In the base joint of a robot arm, a motor beside the axis drives the hollow input shaft of a reducer, and this gear sits on that shaft. The motor's pinion has 20 teeth of module 1.5, 20° pressure angle, and is 16 mm wide; its axis is 75 mm from the shaft's, and the speed must drop four to one. The shaft offers a 60 mm spigot, 6 mm high, and a flat flange 88 mm across with six M5 threads on a 76 mm circle. The pinion pushes with up to 478 N, and the gear turns at up to 960 rpm in a greased chamber 176 mm across. 400 are needed a year.

Ratio and centre distance give 80 teeth and 123 mm outside diameter. The face is 14 mm wide, 2 mm less than the pinion's, so small errors in height don't shorten the contact.

Bending is no problem: 478 / (14 × 1.5 × 0.43) is about 53 MPa. The flanks decide. Their contact pressure comes to roughly 570 MPa, which leaves a plain tempered steel no margin, so I take 16MnCr5 and case-harden it. Hobbing suits 400 a year and needs only a standard cutter. The bore is ground after hardening, because it centres the teeth.

Six plain 5.5 mm holes take the M5 screws. At 6 kN each they hold 6 × 6 × 0.12 × 38 = 164 N m by friction, against 29 from the pinion, so no key is needed. Each tooth is 0.08 mm thin for backlash.

CAD program (build123d, mm):

```python
"""Centre gear."""

import math
from dataclasses import dataclass
from build123d import *

PITCH = {3: 0.5, 4: 0.7, 5: 0.8, 6: 1, 8: 1.25, 10: 1.5, 12: 1.75}
CLEARANCE = {3: 3.4, 4: 4.5, 5: 5.5, 6: 6.6, 8: 9, 10: 11, 12: 13.5}
LEAD = 0.6  # lead-in chamfer of seats and spigots


def ring(pcd, count, start=0):
    return tuple(polar(pcd / 2, start + 360 * k / count) for k in range(count))


def polar(radius, angle):
    return radius * math.cos(math.radians(angle)), radius * math.sin(math.radians(angle))


@dataclass(frozen=True)
class Bolts:
    """Cap screws along z at the spots: their thread starts at the level "face", and their heads bear "grip" further on, toward "way"."""
    d: int
    length: int
    spots: tuple
    face: float
    grip: float
    way: int = 1
    through: float = 0  # thickness of a wall that is tapped right through

    @property
    def head(self):
        return self.face + self.way * self.grip

    @property
    def depth(self):
        return self.through or self.length - self.grip + math.ceil(1.5 * PITCH[self.d])

    @property
    def drilled(self):
        return self.through or self.depth + 2 * PITCH[self.d]


MODULE = 1.5
GEAR_TEETH = 80
BACKLASH = 0.08
GEAR_SEAT = 232
GEAR_WIDTH = 14
GEAR_BORE = 60
GEAR_BOLTS = Bolts(5, 20, ring(76, 6), GEAR_SEAT, GEAR_WIDTH)
CUT = Mode.SUBTRACT
UP = (Align.CENTER, Align.CENTER, Align.MIN)


def discs(d, a, b, spots=((0, 0),), on=Plane.XY, mode=Mode.ADD):
    """Cylinders from level a to level b of a plane."""
    with Locations(*[Location(on) * Pos(x, y, min(a, b)) for x, y in spots]):
        Cylinder(d / 2, abs(b - a), align=UP, mode=mode)


def lay(sketch, level=0, on=Plane.XY):
    return sketch.moved(Location(on) * Pos(0, 0, level))


def prism(sketch, a, b, on=Plane.XY, taper=0, mode=Mode.ADD):
    """A sketch extruded from level a to level b; it narrows toward b."""
    extrude(lay(sketch, a, on), amount=abs(b - a), dir=on.z_dir * math.copysign(1, b - a), taper=taper, mode=mode)


def outline(points):
    """A polygon; a third number rounds that corner."""
    with BuildSketch() as sketch:
        corners = [p[:2] for p in points]
        if sum(a[0] * b[1] - a[1] * b[0] for a, b in zip(corners, corners[1:] + corners[:1])) < 0:
            corners.reverse()
        Polygon(*corners, align=None)
        for x, y, radius in (p for p in points if len(p) > 2):
            fillet(sketch.vertices().sort_by_distance((x, y, 0))[0], radius)
    return sketch.sketch


def spin(section, on=Plane.XY, mode=Mode.ADD):
    """A section of (radius, level) points, revolved about the plane's normal."""
    revolve(outline(section).moved(Location(on) * Location(Plane.XZ)), Axis(on.origin, on.z_dir), mode=mode)


def broken(section, lead=LEAD):
    """The section with a chamfer on each outside corner; the third number of a point is its own chamfer."""
    turn = lambda a, b, c: (b[0] - a[0]) * (c[1] - b[1]) - (b[1] - a[1]) * (c[0] - b[0])
    trios = list(zip(section[-1:] + section[:-1], section, section[1:] + section[:1]))
    sense, points = sum(a[0] * b[1] - a[1] * b[0] for a, b, _ in trios), []
    for a, b, c in trios:
        size = b[2] if len(b) > 2 else lead
        if b[0] and size and turn(a, b, c) * sense > 0:
            points += [tuple(b[k] + (p[k] - b[k]) * size / math.dist(p[:2], b[:2]) for k in (0, 1)) for p in (a, c)]
        else:
            points.append(b[:2])
    return points


def holes(bolts, on=Plane.XY, a=None, b=None):
    discs(CLEARANCE[bolts.d], bolts.face if a is None else a, bolts.head if b is None else b, bolts.spots, on, CUT)


CENTRE_GEAR = broken([(GEAR_BORE / 2, 0), (MODULE * (GEAR_TEETH / 2 + 1), 0), (MODULE * (GEAR_TEETH / 2 + 1), GEAR_WIDTH), (GEAR_BORE / 2, GEAR_WIDTH)])


def tooth_gaps(teeth):
    """The gaps of a 20 degree involute gear that has a tooth on +x."""
    pitch_r, pressure = MODULE * teeth / 2, math.radians(20)
    base_r, root_r, involute = pitch_r * math.cos(pressure), pitch_r - 1.25 * MODULE, lambda a: math.tan(a) - a
    half = lambda r: math.degrees((math.pi * MODULE / 2 + BACKLASH) / (2 * pitch_r) - involute(pressure) + involute(math.acos(min(base_r / r, 1))))
    start = max(base_r, root_r)
    radii = [start + (pitch_r + 1.2 * MODULE - start) * k / 4 for k in range(5)]
    with BuildSketch() as gap:
        with BuildLine():
            for side in (-1, 1):
                Spline([polar(r, side * half(r)) for r in radii])
                if start > root_r:
                    Line(polar(root_r, side * half(start)), polar(start, side * half(start)))
            Line(polar(root_r, -half(start)), polar(root_r, half(start)))
            Line(polar(radii[-1], -half(radii[-1])), polar(radii[-1], half(radii[-1])))
        make_face()
    return Sketch([gap.face().moved(Rot(Z=360 * (k + 0.5) / teeth)) for k in range(teeth)])


with BuildPart() as part:
    spin(CENTRE_GEAR)
    prism(tooth_gaps(GEAR_TEETH), 0, GEAR_WIDTH, mode=CUT)
    holes(GEAR_BOLTS, a=0, b=GEAR_WIDTH)

result = part.part
```
